This open box behind a solar module protects a diode and a lead's joint.

- Datum: the backsheet's rear face, where two ribbon ends rise. The box beds on 1 mm of silicone.
- Two 0.8 mm copper plates lie 4.5 mm up, 1.5 to 30 mm lengthwise and 16 mm across each way, with 3.2 mm holes at 20 and 11 mm.
- The 5.7 mm cable leaves lengthwise, centred 6.6 mm up. Its core is welded at 24 to 30 mm, over an anvil.
- Its 12 x 15 mm clamp centres at 49 mm; two tongues, 8 x 1.4 x 2 mm, sit 5.3 mm off axis. Pull: 70 N.
- Silicone reaches 13 mm.
- The lid, 86 x 38 mm inside, seats at 16 mm. Four 6 mm tab windows are 24 mm off centre, 7.5 to 10.5 mm up.
- The plates may reach 142 °C all day.
- 1,000,000 a year.

Heat picks the material: plates at an estimated 142 °C rest on the plastic all day, so I mould the box in flame-retardant PA6 with 30% glass, which keeps its shape there.

The body is 86 x 38 x 15 mm. Its walls thin from 2 to 1.5 mm with 1° of draft. A 62 x 14 mm floor window admits the ribbons and the welding anvil. The 1 mm rim round it sets the silicone bed's thickness and dams it. The bed is 10.8 mm wide, so a 70 N pull shears it at 70/2,200 = 0.03 MPa.

Eight ribs hold the plates 1.5 mm off the floor, so silicone runs beneath. Four 3 mm posts pass through their holes and are melted into 5 mm heads.

Outside, a saddle carries half the cable and takes the clamp's welded tongues. The 6 mm cable hole leaves 0.15 mm round the jacket. Four lugs catch the lid.

The model, in build123d:

```python
"""Outer box. z runs up from the floor's underside, which lies 1 mm above the backsheet's rear face."""

from build123d import *

BOX_L, BOX_W, BOX_H, BOX_R, BOX_WALL, DRAFT = 86, 38, 15, 4, 2, 1
WINDOW = (62, 14, 2)
BED_T, DAM_W = 1, 1.2  # a rim round the window dams the silicone bed and sets its thickness
DAM = (WINDOW[0] + 2 * DAM_W, WINDOW[1] + 2 * DAM_W, WINDOW[2] + DAM_W)
TERMINAL_T = 0.8
REST, REST_XS, REST_Y = (1.2, 7, 1.5), (8, 27), 11.5  # ribs that hold the terminals off the floor
TERMINAL_Z = BOX_WALL + REST[2]
TERMINAL_TOP = TERMINAL_Z + TERMINAL_T
POST_X, POST_Y, POST_D, POST_HOLE, HEAD_D, HEAD_H = 20, 11, 3, 3.2, 5, 1.2
TAB_X = 24
BARB, CATCH_Z, CATCH, CATCH_PLAY = 0.7, 8.5, (6, 3), 0.2  # lugs outside the box catch in the lid's tabs
CORE_D = 2.6
CABLE_HOLE = 6
CABLE_Z = TERMINAL_TOP + CORE_D / 2
CLAMP_L = 12
CLAMP_W = 15
TONGUE = (8, 1.4, 2)
TONGUE_Y = 5.3
TONGUE_PLAY = 0.3
CLAMP_X = (BOX_L + CLAMP_L) / 2
BASE = (Align.CENTER, Align.CENTER, Align.MIN)


def box_room(height):
    with BuildPart() as room:
        with BuildSketch(Plane.XY.offset(BOX_WALL)):
            RectangleRounded(BOX_L - 2 * BOX_WALL, BOX_W - 2 * BOX_WALL, BOX_R - BOX_WALL)
        extrude(amount=height - BOX_WALL, taper=-DRAFT)
        fillet(room.edges().group_by(Axis.Z)[0], 0.8)
        with BuildSketch():
            RectangleRounded(*WINDOW)
        extrude(amount=BOX_WALL)
    return room.part


def make_middle_box(staked=True):
    with BuildPart() as box:
        with BuildSketch():
            RectangleRounded(BOX_L, BOX_W, BOX_R)
        extrude(amount=BOX_H, taper=DRAFT)
        add(box_room(BOX_H), mode=Mode.SUBTRACT)
        with BuildSketch(Plane.YZ.offset(-TAB_X), Plane.YZ.offset(TAB_X)):  # lugs for the lid
            with Locations((BOX_W / 2, BOX_H - CATCH_Z + CATCH_PLAY)):
                Polygon((-0.5, 0), (BARB, 0), (BARB, 0.6), (-0.5, CATCH[1] - CATCH_PLAY), align=None)
            mirror(about=Plane.YZ)
        extrude(amount=CATCH[0] / 2 - 2 * CATCH_PLAY, both=True)
        with BuildSketch():
            RectangleRounded(*DAM)
            RectangleRounded(*WINDOW, mode=Mode.SUBTRACT)
        extrude(amount=-BED_T)
        with Locations([(side * x, 0, BOX_WALL) for x in REST_XS for side in (-1, 1)]), GridLocations(0, 2 * REST_Y, 1, 2):
            Box(*REST, align=BASE)
        with Locations((0, 0, BOX_WALL)), GridLocations(2 * POST_X, 2 * POST_Y, 2, 2):
            Cylinder(POST_D / 2, REST[2] + TERMINAL_T, align=BASE)
            with Locations((0, 0, REST[2] + TERMINAL_T)):
                if staked:
                    Cylinder(HEAD_D / 2, HEAD_H, align=BASE)
                    Cylinder(POST_HOLE / 2, 2 * TERMINAL_T)  # the melt fills the terminal's hole
                else:
                    Cone(POST_D / 2, POST_D / 2 - 0.05, HEAD_H * (HEAD_D / POST_D) ** 2, align=BASE)
    return box.part


staked = True

with BuildPart() as box:
    add(make_middle_box(staked))
    with BuildSketch(), Locations((CLAMP_X - 0.5, 0)):  # cable saddle
        Rectangle(CLAMP_L + 1, CLAMP_W)
    extrude(amount=CABLE_Z, taper=DRAFT)
    with Locations((CLAMP_X, 0, CABLE_Z)):
        Cone(CABLE_HOLE / 2, CABLE_HOLE / 2 + 0.16, CLAMP_L + 3 * BOX_WALL, rotation=(0, 90, 0), mode=Mode.SUBTRACT)
        with GridLocations(0, 2 * TONGUE_Y, 1, 2):
            Box(TONGUE[0] + TONGUE_PLAY, TONGUE[1] + TONGUE_PLAY, 2 * TONGUE[2], mode=Mode.SUBTRACT)

result = box.part
```
